Below the glazed cabin of a restaurant robot, a visible shell hides the cables and the underside of the cabin floor. From the cabin's centre, x is to the right and y to the rear.

The 450 x 484 x 6 mm floor plate lies inside its upper rim, flush, with about 2 mm all round for sealant. Four standoffs hang at (±150, ±185), their shoulders 66 mm below the rim, with M4 male ends 8 mm long. Four 20 mm hexagon columns pass through at (±165, ±113), and cables with plugs at (±130, 45), each needing about 20 x 60 mm. The base's neck starts 87 mm below the rim and covers x ±195, y -132 to 218, with electronics inside: any water that gets in must leave outside it.

Both ends need a flat face for a trim panel. It carries only itself and wiping. We build 1,000 a year, in the robot's body colour.

Everything here points to one open tray with its closed side down: it hides the cables, catches water and hangs from the standoffs. I mould it in ABS and paint it, with a sprue in the underside, where it can't be seen.

It is 460 x 494 mm and 86 mm high, which leaves 1 mm above the neck. Walls are 3 mm with 1 degree of draft. The lower side edges have a 62 mm radius; the ends stay flat inside a 10 mm rounding.

Four bosses rise 17 mm from the bottom to the standoffs and take melted-in M4 inserts. Three ribs, 1.8 mm thick and 8 mm high, stiffen the bottom without sink marks.

The columns pass 26 mm holes, with over 1 mm to spare, and the cables pass 24 x 70 mm slots. A 12 mm kerb round each way keeps water from running down to the electronics. It leaves through two 6 mm holes at y = -170, ahead of the neck. The side ribs run into the columns' kerbs, and without gaps, water beside them and behind the rear rib would stand about 1.4 mm deep before it got past. So the ribs have gaps 10 mm wide, down to the bottom: the side ribs at y = -90, the rear one at x = ±120.

CAD program (CadQuery, mm):

```python
"""Sill shell, drawn upside down: its rim lies on z = 0 and its underside on z = 86. Turned over about the y axis, it stands as in the robot."""

import math
import cadquery as cq

SIDES = (-1, 1)
WALL, DRAFT, ROOT_R = 3, 1, 0.8  # ROOT_R rounds the roots of ribs and bosses; those of the kerbs are drawn sharp
LEAN = math.tan(math.radians(DRAFT))


def four(x, y):
    return [(sx * x, sy * y) for sx in SIDES for sy in SIDES]


RISER_X, RISER_Y, RISER_SLOT = 130, 45, (24, 70)  # cable ways from the base into the cabin
KERB_H, KERB_T, WEEPS, WEEP_D = 12, 2.4, [(-120, -170), (120, -170)], 6  # a kerb round each way in the sill; what gets in drains outside the neck
COLUMNS = four(165, 113)
COLUMN_HOLE = 26
CABIN_W, CABIN_R, CABIN_EDGE = 460, 62, 10
CABIN_D = 494
SILL_Z = 245
FLOOR_Z = 331
FLOOR_T = 6
STANDOFFS, STANDOFF_L, INSERT_D, INSERT_L, RIB_T, RIB_H = four(150, 185), 60, 5, 8, 1.8, 8  # hold the sill
RIB_GAP, RIB_GAPS = 10, [(-150, -90), (150, -90), (-120, 185), (120, 185)]  # let water through the ribs to the weep holes


def cable_risers(z, amount, grow=0):
    """Ways for columns and harness, through the sill."""
    return (
        cq.Workplane("XY", origin=(0, 0, z))
        .pushPoints(COLUMNS)
        .circle(COLUMN_HOLE / 2 + grow)
        .pushPoints([(s * RISER_X, RISER_Y) for s in SIDES])
        .slot2D(RISER_SLOT[1] + 2 * grow, RISER_SLOT[0] + 2 * grow, 90)
        .extrude(amount, taper=DRAFT)
    )


def hood_body(height, inset=0):
    """The sill as a solid, its rim on z = 0; with an inset, the room inside it."""
    return (
        cq.Workplane("XY")
        .rect(CABIN_W - 2 * inset, CABIN_D - 2 * inset)
        .extrude(height - inset, taper=DRAFT)
        .edges("|Y and >Z")
        .fillet(CABIN_R - inset)
        .edges()
        .filter(lambda e: abs(e.Center().y) > CABIN_D / 4 and e.Center().z > 1)
        .fillet(CABIN_EDGE - inset)
    )


def hood(height):
    """The hollow moulding with its ribs."""
    x, y = STANDOFFS[-1]
    gap_x, gap_y, half = RIB_GAPS[-1][0], RIB_GAPS[0][1], RIB_GAP / 2
    shell = hood_body(height).cut(hood_body(height, WALL))
    ceiling = (0, 0, height - WALL)
    for start, end in ((-y, gap_y - half), (gap_y + half, y)):
        shell = shell.union(
            cq.Workplane("XY", origin=ceiling)
            .pushPoints([(s * x, (start + end) / 2) for s in SIDES])
            .rect(RIB_T, end - start)
            .extrude(-RIB_H, taper=DRAFT)
        )
    for start, end in ((-x, -gap_x - half), (-gap_x + half, gap_x - half), (gap_x + half, x)):
        shell = shell.union(
            cq.Workplane("XY", origin=ceiling)
            .pushPoints([((start + end) / 2, y)])
            .rect(end - start, RIB_T)
            .extrude(-RIB_H, taper=DRAFT)
        )
    return shell


def roots(shell, height):
    """Where ribs and bosses meet a hood's wall."""
    x, y = STANDOFFS[-1]
    return shell.edges().filter(
        lambda e: abs(e.Center().x) < x + 10
        and abs(e.Center().y) < y + 10
        and all(abs(v.Z - height + WALL) < 0.01 for v in e.Vertices())
    )


height, foot = FLOOR_Z - SILL_Z, FLOOR_T + STANDOFF_L
sill = hood(height)
for x, y in STANDOFFS:
    place = cq.Vector(x, y, foot)
    sill = (
        sill.union(cq.Solid.makeCone(INSERT_D, INSERT_D + (height - foot) * LEAN, height - WALL - foot, place))
        .cut(cq.Solid.makeCylinder(INSERT_D / 2, INSERT_L, place))
        .cut(cq.Solid.makeCone(INSERT_D / 2, INSERT_D / 2 - 0.3, height - WALL - foot - 1, place))
    )
sill = roots(sill, height).fillet(ROOT_R)

kerbs = cable_risers(height, -WALL - KERB_H, KERB_T).intersect(hood_body(height, WALL / 2))
sill = sill.union(kerbs).cut(cable_risers(height - WALL - KERB_H, WALL + KERB_H))

weeps = cq.Workplane("XY", origin=(0, 0, height)).pushPoints(WEEPS).circle(WEEP_D / 2).extrude(-WALL)
sill = sill.cut(weeps)

result = sill
```
